Eight photodiodes in a photometer must each see one colour only. The part wanted here holds a glass filter in front of each diode and blocks every other path.

- It lies in a pocket of 81.2 x 11.6 mm, 5.8 mm deep, with 2.6 mm corners. Datum: the centre of the pocket's floor.
- Light enters through the floor at eight places, 10 mm apart, from -35 to +35 mm along the pocket.
- Filters: 7 mm in diameter, 2 mm thick, bonded in. Each has its own colour, so they are fitted last, from the open side.
- A circuit board closes the pocket. Its diodes sit opposite the eight places and stand 1 mm proud.
- No load beyond its own weight; dry, at room temperature.
- 400 a year.

Light mustn't leak from one cell to the next, so the cells are bored into a solid bar: aluminium 6061-T6, milled and anodised black. The bar measures 81 x 11.4 mm, which leaves 0.1 mm all round in the pocket. It is 5.8 mm thick and fills the depth up to the board.

Every cell is a 7.1 mm bore, 4.5 mm deep, over a 5 mm hole through the remaining 1.3 mm floor. The filter rests on a ledge about 1 mm wide, and light can pass only through the glass. Above a 2 mm filter, 2.5 mm stay free for the 1 mm diode.

At 10 mm pitch, 2.9 mm of metal stands between two cells. All bores open toward the board, so the filters can be dropped in and bonded after the plate is in place.

The model, in CadQuery:

```python
"""Filter plate. X runs along the pocket, Y toward the board; the centre of the pocket's floor is at (145, 4.2, 0)."""

import cadquery as cq

CHANNEL_X = [110 + 10 * k for k in range(8)]
DETECTOR_BACK = 10
FILTER_D = 7
FILTER_Y = 5.5
FILTER_PLATE = (11.4, 81)
FILTER_PLATE_Y = 4.2

CHANNELS, CHANNEL_MIDDLE = [(0, x) for x in CHANNEL_X], sum(CHANNEL_X) / len(CHANNEL_X)


def make_filter_plate():
    return (
        cq.Workplane("ZX", origin=(CHANNEL_MIDDLE, FILTER_PLATE_Y, 0))
        .rect(*FILTER_PLATE)
        .extrude(DETECTOR_BACK - FILTER_PLATE_Y)
        .edges("|Y")
        .fillet(2.6)
        .copyWorkplane(cq.Workplane("ZX", origin=(0, DETECTOR_BACK, 0)))
        .pushPoints(CHANNELS)
        .cboreHole(5, FILTER_D + 0.1, DETECTOR_BACK - FILTER_Y)
    )


result = make_filter_plate()
```
